A hub motor's fixed axle lies in an open-topped slot in an aluminium carrier. This part closes the slot and stops the axle from turning or lifting.

Interfaces, from the slot's middle:
- The carrier is 30 mm wide along the axle. The slot is 16.1 mm wide.
- The 16 mm axle has flats 14 mm apart, one facing up; it stands 0.1 mm above the carrier's top.
- Four M5 threads, ±7.5 mm along the axle and ±14 mm across it.
- Bushings of 21 mm diameter rise from the carrier 36 mm to either side.

Loads: 15 N m of wheel torque either way, the motor's peak, together with 330 N upward at the wheel, 43 mm outside the carrier's middle. This is half the weight of the loaded robot, 68 kg: at the crest of a 12° ramp the wheels reach their upper stops and carry it alone.

The wheel must come off for service. 8,000 a year.

This is a clamp plate, so a flat stamping in mild steel with four holes is enough: 30 x 44 mm, zinc plated. It is 4 mm thick. Its length leaves 3.5 mm to each bushing.

Torque tips the axle onto one edge of its flat, which is about 7.7 mm wide: 15 / 0.0077 = 1.95 kN. The wheel's upward load, with its overhang, adds 330 × 58 / 30 = 0.64 kN. Treated as a beam over the 28 mm between screws, the plate carries 4 × 28.2 / 0.028 = 4.0 kN before it bends through, with 30 × 4² / 4 × 235 = 28.2 N m as its limit. That is above the 2.6 kN needed, with a margin to be proved on a test rig. A 3 mm plate has a limit of only 30 × 3² / 4 × 235 = 15.9 N m and carries 4 × 15.9 / 0.028 = 2.3 kN: 0.3 kN short, so it could bend through and let the axle turn.

Because the axle stands 0.1 mm proud, the screws pull the plate onto it rather than onto the carrier, which takes out the play. The plate takes a slight set in doing so, which mild steel tolerates. The 5.5 mm holes let it settle.

The part in FreeCAD (millimetres):

```python
"""Axle cap."""

import FreeCAD as App
import Part
from FreeCAD import Vector

AXLE_CAP = (30, 44, 4)  # at 3 thick, the motor's peak torque and the wheel's upward load together could bend it through
CAP_HOLES = (15, 28)
CLEAR = {3: 3.4, 4: 4.5, 5: 5.5, 6: 6.6}
Z = Vector(0, 0, 1)
BOTH = (-1, 1)


def grid(dx, dy, at=(0, 0)):
    return [(at[0] + i * dx / 2, at[1] + j * dy / 2) for j in (BOTH if dy else (0,)) for i in (BOTH if dx else (0,))]


def on_z(z, spots):
    return [Vector(x, y, z) for x, y in spots]


def holes(shape, spots, way, d, length):
    return shape.cut([Part.makeCylinder(d / 2, length, p, way) for p in spots])


cap = Part.makeBox(*AXLE_CAP, Vector(-AXLE_CAP[0] / 2, -AXLE_CAP[1] / 2, 0))
upright = [e for e in cap.Edges if e.BoundBox.ZLength > AXLE_CAP[2] / 2]
cap = cap.makeFillet(4, upright)
cap = holes(cap, on_z(0, grid(*CAP_HOLES)), Z, CLEAR[5], AXLE_CAP[2])

result = cap
Part.show(result)
```
